Design the pressure housing of a nitrogen gas spring, 4,000 a year. Heights are from its base.

- Pocket: 38.5 mm bore. Two M6 screws, 25 apart, reach in 6. A 3 mm wire ring grips 0.8 deep, centred at 6.5.
- Rod: its 24 mm head moves between heights 16 and 33.4.
- Bearing flange: 30.2 mm wide, clamped from 33.4 to 36.2 with 19 kN.
- End cap: 30.46 mm O-ring spigot to 43.7, then M33 x 1.5 to 52, where the housing ends.
- Filling valve: M6 cartridge, 11 long, with a sealed 4 mm nose and 60 degree stop cone. A 6 mm charging stud goes in front.
- Valve's cover plug: M6, 14 mm crowned head. With its seal it is 2.1 high at the rim and 3.2 over the middle 6 mm.
- Safety plug: G1/8, head 14 x 3, shank 8, 1.5 mm O-ring on an 8.5 neck.

Neither plug may stand proud. Gas peaks at 335 bar; the safety plug opens by 543.

The housing has to hold 543 bar inside a 38.5 mm pocket. I turn it from quenched and tempered 42CrMo4 bar, 38 mm across. The 30.5 mm seal bore leaves a 3.75 mm wall, with 54.3 × (19² + 15.25²)/(19² − 15.25²) = 251 MPa at its inner face. Bore and thread are cut in one chucking, so the cap's spigot enters true. 

The valve and its charging stud need more depth than the 16 mm floor has, so their port runs crosswise at height 9.5. The wire ring's gap must lie over it. A 5 mm drilling joins the port to the chamber. The chamber is 27 mm wide but narrows to 25 at the floor, which keeps 3.0 mm behind the port's seat.

Both plug seats are 15 mm wide and 3.5 deep, so the heads stay inside the outline. The safety hole sits 10 mm off the axis, where the rod's head can't cover it. Zinc protects the outside.

CAD program (FreeCAD, mm):

```python
"""Body."""

import math
import FreeCAD as App
import Part
from FreeCAD import Vector

INCH = 25.4
STROKE = INCH / 2
ROD_PROUD, ROD_SUNK = 1, 0.5  # at full stroke and pushed home: an overstroke lands on the cap before the rod bottoms
TRAVEL = STROKE + ROD_PROUD + ROD_SUNK
CHAMFER, EDGE = 0.5, 0.2
POINT = math.tan(math.radians(20)) / 2  # length of a 140 degree drill's point, in diameters
CONE = math.tan(math.radians(60)) / 2  # the same for the 60 degree cone that leads the valve in and stops it
HEAD_T = 3.2
M6, M6_PITCH = 6, 1
M6_CORE, M6_MOUTH = M6 - M6_PITCH, M6 + 2 * EDGE
BODY_D, BODY_L = 38, 52
SHOULDER = [(35, BODY_L), (36.5, 50.5), (BODY_D, 47.5)]
RING_Z, RING_D, RING_DEEP = 6.5, 3, 0.8  # round groove for a flange's wire ring
MOUNT_APART, MOUNT_ANGLE = 25, -45
MOUNT_TAPPED, MOUNT_DRILLED = 8, 11
FLOOR_D, FLOOR_Z, CHAMBER_D = 25, 16, 27
TAPER_Z, CHAMBER_Z = 18, 20  # the chamber narrows to keep 3 of wall behind the port's seat
LEDGE_Z = FLOOR_Z + HEAD_T + TRAVEL
BORE_D, BORE_Z = 30.5, 41.8  # seal bore H8
THREAD_D, THREAD_PITCH = 33, 1.5  # M33 x 1.5: its crests clear the cap's O-ring
THREAD_CORE = THREAD_D - THREAD_PITCH
RELIEF_D, RELIEF_Z, RELIEF_W = 33.3, 43, 2.5
SEAT_D, SEAT_DEEP = 15, 3.5  # flat seats of both plugs
PORT_Z = 9.5
PORT_TAPPED, PORT_DRILLED = 16, 17.5  # takes a charging stud of 6 in front of the valve
VALVE_BORE, VALVE_REAMED = 4, 22  # H7
ROOM_D, ROOM_DEEP = 3.8, 26
PASSAGE_D, PASSAGE_X = 5, -7  # from the valve up into the chamber
RUPTURE_R, RUPTURE_ANGLE = 10, -105
RUPTURE_D = 9.728
RUPTURE_CORE = 8.8
RUPTURE_TAPPED, RUPTURE_DRILLED = 14, FLOOR_Z + 0.5
RECESS_D, RECESS_DEEP, RECESS_LEAD = 10.9, SEAT_DEEP + 2.2, 0.4
BODY_OUTSIDE = [*SHOULDER, (BODY_D, CHAMFER), (BODY_D - 2 * CHAMFER, 0)]
BODY_INSIDE = [(THREAD_CORE, RELIEF_Z), (BORE_D, BORE_Z), (BORE_D, LEDGE_Z), (CHAMBER_D, LEDGE_Z), (CHAMBER_D, CHAMBER_Z), (FLOOR_D, TAPER_Z)]


def core(*contour):
    """The half section between a contour and the axis."""
    ends = [(0, z) for d, z in (contour[-1], contour[0]) if d]
    points = [Vector(d / 2, 0, z) for d, z in (*contour, *ends)]
    return Part.Face(Part.makePolygon(points + points[:1]))


def drilled(d, depth):
    """The half section of a hole that runs up from z = 0 and ends in the drill's point."""
    return core((d, 0), (d, depth), (0, depth + POINT * d))


def tapped(depth, core_depth):
    """The half section of a countersunk M6 hole that runs up from z = 0."""
    return core((M6_MOUTH, 0), (M6, EDGE), (M6, depth), (M6_CORE, depth), (M6_CORE, core_depth), (0, core_depth + POINT * M6_CORE))


def turned(section):
    """The solid of a half section revolved about z."""
    return section.revolve(Vector(0, 0, 0), Vector(0, 0, 1), 360)


def on_base(angle, r):
    """A place on the base, with z into the body."""
    return App.Placement(Vector(r * math.cos(math.radians(angle)), r * math.sin(math.radians(angle)), 0), App.Rotation())


FLIP = App.Rotation(Vector(1, 0, 0), 180)
FILL_PORT = App.Placement(Vector(BODY_D / 2, 0, PORT_Z),
                          App.Rotation(Vector(0, 1, 0), Vector(0, 0, -1), Vector(-1, 0, 0), "ZXY"))
RUPTURE_PORT = on_base(RUPTURE_ANGLE, RUPTURE_R)
MOUNTS = [on_base(MOUNT_ANGLE + turn, MOUNT_APART / 2) for turn in (0, 180)]

# seat, thread, stop cone, the valve's bore and the room behind it; begins 1 outside the body
fill = turned(core((SEAT_D, -1), (SEAT_D, SEAT_DEEP),
                   (M6_MOUTH, SEAT_DEEP), (M6, SEAT_DEEP + EDGE), (M6, PORT_TAPPED),
                   (M6_CORE, PORT_TAPPED), (M6_CORE, PORT_DRILLED),
                   (VALVE_BORE, PORT_DRILLED + CONE * (M6_CORE - VALVE_BORE)), (VALVE_BORE, VALVE_REAMED),
                   (ROOM_D, VALVE_REAMED), (ROOM_D, ROOM_DEEP), (0, ROOM_DEEP + POINT * ROOM_D)))
# seat, O-ring recess, thread and core
rupture = turned(core((SEAT_D, 0), (SEAT_D, SEAT_DEEP),
                      (RECESS_D + 2 * RECESS_LEAD, SEAT_DEEP), (RECESS_D, SEAT_DEEP + RECESS_LEAD), (RECESS_D, RECESS_DEEP),
                      (RUPTURE_D, RECESS_DEEP), (RUPTURE_D, RUPTURE_TAPPED),
                      (RUPTURE_CORE, RUPTURE_TAPPED), (RUPTURE_CORE, RUPTURE_DRILLED)))
mount = turned(tapped(MOUNT_TAPPED, MOUNT_DRILLED))
passage = turned(drilled(PASSAGE_D, FLOOR_Z - PORT_Z))

body = turned(core(*BODY_OUTSIDE))
body = body.cut(turned(core((THREAD_D + 2 * EDGE, BODY_L), (THREAD_D, BODY_L - EDGE), (THREAD_D, RELIEF_Z + RELIEF_W),
                            (RELIEF_D, RELIEF_Z + RELIEF_W), (RELIEF_D, RELIEF_Z),
                            *BODY_INSIDE, (FLOOR_D, FLOOR_Z))))
body = body.cut(Part.makeTorus((BODY_D + RING_D) / 2 - RING_DEEP, RING_D / 2, Vector(0, 0, RING_Z)))
body = body.cut(fill.transformed(FILL_PORT.toMatrix()))
body = body.cut(rupture.transformed(RUPTURE_PORT.toMatrix()))
for place in MOUNTS:
    body = body.cut(mount.transformed(place.toMatrix()))
body = body.cut(passage.transformed(App.Placement(Vector(PASSAGE_X, 0, FLOOR_Z), FLIP).toMatrix()))

result = body.removeSplitter()
Part.show(result)
```
